- Holds a linear ball bush beside an air cylinder, for a rod that runs parallel to the piston rod.
- Datum: the cylinder's axis. The bush's axis lies 31 mm from it.
- The cylinder's nose is 22 mm across, threaded M22 × 1.5 and 18 long; a nut 6 mm high goes on it. Behind the nose is a hexagonal cap, 24 mm across flats, with one pair of flats square to the line toward the bush.
- The bush is 15 mm outside and 24 long. Rings round it, already chosen, leave 6.5 mm between them for this part.
- Side load on the bush: about 47 N in use, and 330 N once if the leg runs away.
- Tightening the nut must not swing the bush out of line.
- Used in a heated room, twelve a year.

What matters is the 31 mm between two parallel bores, so both are machined in one set-up, in a plate of 6061-T6. The bush's bore is reamed to 15 H7; the other, 22.2 mm, slips over the cylinder's nose.

The plate is 6 mm thick, which leaves the bush 0.5 mm of end play between its rings.

A clamped plate alone could be dragged round by the nut, or by 330 N at 31 mm, which is 10 N m. So a slot 24.1 mm wide and 1.2 deep on the underside drops over two flats of the cap and fixes the direction. With that, bracket and nut take less than 11 of the nose's 18 mm.

The outline tapers from 28 mm behind the nose to 22 at the far end and leaves at least 3.5 mm of metal round the bush.

The part in build123d (millimetres):

```python
"""Guide bracket."""

from build123d import *

PILOT_PLAY = 0.1  # by which the slot is wider than the cap
PIN_CHAMFER = 0.3
CAP_FLATS = 24
GUIDE_REACH = 31  # from the cylinder
BRACKET_T = 6
BRACKET_BACK = 15  # behind the cylinder's axis
BRACKET_BACK_W = 28
BRACKET_END_W = 22
BRACKET_OVERHANG = 11
BRACKET_CORNER_R = 1.5
BRACKET_HOLE = 22.2
BRACKET_SLOT_DEPTH = 1.2  # over two flats of the front cap, so that the nose nut can't drag the bracket round
BUSH_D = 15
UP = (Align.CENTER, Align.CENTER, Align.MIN)


def bracket_outline():
    """Round the cylinder's nose, tapering to a square end along +x."""
    x = GUIDE_REACH + BRACKET_OVERHANG
    with BuildSketch() as outline:
        Polygon((x, -BRACKET_END_W / 2), (x, BRACKET_END_W / 2), (-BRACKET_BACK, BRACKET_BACK_W / 2), (-BRACKET_BACK, -BRACKET_BACK_W / 2), align=None)
        fillet(outline.vertices(), BRACKET_CORNER_R)
    return outline.sketch


with BuildPart() as bracket:
    extrude(bracket_outline(), amount=BRACKET_T)
    Box(CAP_FLATS + PILOT_PLAY, 2 * BRACKET_BACK_W, BRACKET_SLOT_DEPTH, align=UP, mode=Mode.SUBTRACT)
    with Locations((0, 0, BRACKET_T)):
        Hole(BRACKET_HOLE / 2)  # over the ISO 6432 nose
    with Locations((GUIDE_REACH, 0, BRACKET_T)):
        CounterSinkHole(BUSH_D / 2, BUSH_D / 2 + PIN_CHAMFER, counter_sink_angle=90)  # H7

result = bracket.part
```
